The suction-cup frame of a glazing robot hangs on a slewing ring. What's missing is the piece between the ring and the frame's main beam.

Centre everything on the ring's axis. The ring takes six M12 bolts on a 130 mm circle, at 45°, 90° and 135° to the beam on both sides. The beam is a 63.5 mm square tube, its corners rounded to 9.5 mm, lying across the middle, with a 25 mm hole on the axis for two 8 mm hoses. On the ring's side a rotary hose joint hangs from two M5 screws, 27 mm either side of the axis along the beam. An 800 kg pane puts 7.9 kN and 1.8 kNm on the joint, from any direction as the frame turns. Bolt heads are 18 mm across flats, on the beam's side. 40 a year.

A round plate, 170 mm across, covers the bolt circle with 13 mm of metal outside each hole. It is laser-cut from 12.7 mm S355 and welded to the beam.

With the 1.8 kNm along the beam, four bolts stand 46 mm off centre and share it, at 1,800,000 / (4 × 46) = 9.8 kN each. With it across the beam the same four take 4.9 kN each. The worst lies between, 27° off the beam, where one of them takes 9.8 × cos 27° + 4.9 × sin 27° = 11 kN, little for an M12. Across the beam the outermost bolt takes 6.9 kN, 33 mm from the beam's side. Spread over 60 mm of plate that bends it to about 140 MPa.

The six holes are 13.5 mm. Those at 45° leave 14 mm between bolt centre and beam, so the heads clear it by about 4 mm. Heads and socket need that room, so the weld fills the hollows under the tube's rounded corners and ends flush with its sides.

The middle hole is 28 mm, 3 more than the beam's, so its edge stays back from the hoses. Two M5 holes for the hose joint lie under the beam.

The part in CadQuery (millimetres):

```python
"""Hub plate. The beam lies along x."""

import math
import cadquery as cq

T13 = 12.7
CLEAR = {3: 3.4, 4: 4.5, 5: 5.5, 6: 6.6, 8: 9, 10: 11, 12: 13.5, 20: 21}
RING_PCD = 130
RING_BOLTS = [(RING_PCD / 2 * math.cos(math.radians(a)), RING_PCD / 2 * math.sin(math.radians(a))) for a in (45, 90, 135, 225, 270, 315)]
UNION_SCREWS = (54, 0)
BEAM_HOLE = 25


def spread(at, pattern):
    """The two or four screws of a pattern (x, y) about a middle."""
    return sorted({(at[0] + s * pattern[0] / 2, at[1] + t * pattern[1] / 2) for s in (1, -1) for t in (1, -1)})


result = (
    cq.Workplane("XY")
    .circle(RING_PCD / 2 + 20)
    .pushPoints(RING_BOLTS)
    .circle(CLEAR[12] / 2)
    .pushPoints([(0, 0)])
    .circle((BEAM_HOLE + 3) / 2)
    .pushPoints(spread((0, 0), UNION_SCREWS))
    .circle(5 / 2)
    .extrude(T13)
)
```
